- Connects a press-on tyre to a gearbox flange on a driverless tugger.
- Datum: the flange's face, outboard positive.
- Flange: 80 mm outside diameter, 40 mm recess, seven M6 threads and one 6 mm dowel on a 63 mm circle at 45° steps. The dowel stands 7 mm proud.
- The gearbox housing behind it is 92 mm across and ends at −6.
- Tyre: steel band, 160 mm bore, 168 mm outside, 50 mm wide, from −27 to +23. It is pressed on from inboard and must stop at the right place.
- A cover begins at +38.
- Loads: 1,600 N radial, 800 N sideways, 160 N·m peak torque in both directions.
- A technician must be able to get a stuck wheel off with hand tools.
- Hall floors, dust, some water; 240 a year.

A 160 mm seat joined to an 80 mm flange by a thin web would waste most of a solid blank. A sand casting in grey iron comes close to shape from a cheap pattern. Tyre seat and flange pilot are then turned in one chucking, so the tyre runs true.

The seat is 160.19 mm for a press fit. A 166 mm shoulder at +23 stops the band. The hub ends at +31, 7 mm inside the cover.

The web is 12 mm thick at the screws. An 80 mm recess, 4 mm deep, centres it on the flange, and its back stays 2 mm clear of the housing. Seven M6 screws carry the torque by friction: 7 × 9,000 N × 0.15 × 31.5 mm = 298 N·m, against 160.

The dowel only sets the angle. Its hole is 6.2 mm and blind, so it doesn't fight the pilot and can't fall out. Two M6 threads between the screws push a stuck hub off the flange.

The model, in CadQuery:

```python
"""Wheel hub.

z runs outboard from the hub's inboard end; the flange's face, the brief's datum, lies at z = 27.
"""

import cadquery as cq

CLEAR = {3: 3.4, 4: 4.5, 5: 5.5, 6: 6.6, 8: 9, 10: 11}  # ISO 273 medium
WHEEL_W = 50
TRACK = 660
HUB_D = 160
TYRE_GRIP = 0.19
HUB_RIM, HUB_W = 166, 58  # the tyre's steel band is pressed on against the rim
ROCKER_X = 270
GEAR_OUT = 62
HUB_PILOT = 80
HUB_EYE = 40
HUB_PCD = 63
HUB_DOWEL_HOLE, HUB_DOWEL_DEPTH = 6.2, 7.5
HUB_RECESS, HUB_WEB, HUB_DISH = 4, 12, 140
HUB_FACE = ROCKER_X + GEAR_OUT - (TRACK - WHEEL_W) / 2


def half_section(points, origin=(0, 0, 0)):
    """Half section of a round piece, as (radius, z)."""
    return cq.Workplane("XZ", origin=origin).polyline(points).close()


def drilled(d, depth, origin):
    """Blind hole with its drill point, running up from origin."""
    tip = depth + 0.3 * d - 0.12
    points = [(0, 0), (d / 2, 0), (d / 2, depth), (0.2, tip), (0, tip)]
    return half_section(points, origin).revolve(360, (0, 0, 0), (0, 1, 0))


r, rim, dish, pilot, eye = (HUB_D + TYRE_GRIP) / 2, HUB_RIM / 2, HUB_DISH / 2, HUB_PILOT / 2, HUB_EYE / 2
web, back = HUB_FACE + HUB_WEB, HUB_FACE - HUB_RECESS
hub = half_section([(dish + 1, 0), (r - 1, 0), (r, 3), (r, WHEEL_W), (rim, WHEEL_W), (rim, HUB_W - 1), (rim - 1, HUB_W), (dish + 1, HUB_W),
                    (dish, HUB_W - 1), (dish, web), (eye, web), (eye, HUB_FACE + 1), (eye + 1, HUB_FACE), (pilot, HUB_FACE),
                    (pilot, back + 0.5), (pilot + 0.5, back), (dish, back), (dish, 1)]).revolve(360, (0, 0, 0), (0, 1, 0))

web_face = cq.Workplane("XY", origin=(0, 0, web))

# seven screws, with the dowel in the eighth place
hub = hub.copyWorkplane(web_face).polarArray(HUB_PCD / 2, 45, 270, 7).hole(CLEAR[6], HUB_WEB)
hub = hub.cut(drilled(HUB_DOWEL_HOLE, HUB_DOWEL_DEPTH, (HUB_PCD / 2, 0, HUB_FACE)))

# jack holes
hub = hub.copyWorkplane(web_face).polarArray(HUB_PCD / 2, 22.5, 360, 2).hole(6, HUB_WEB)

result = hub
```
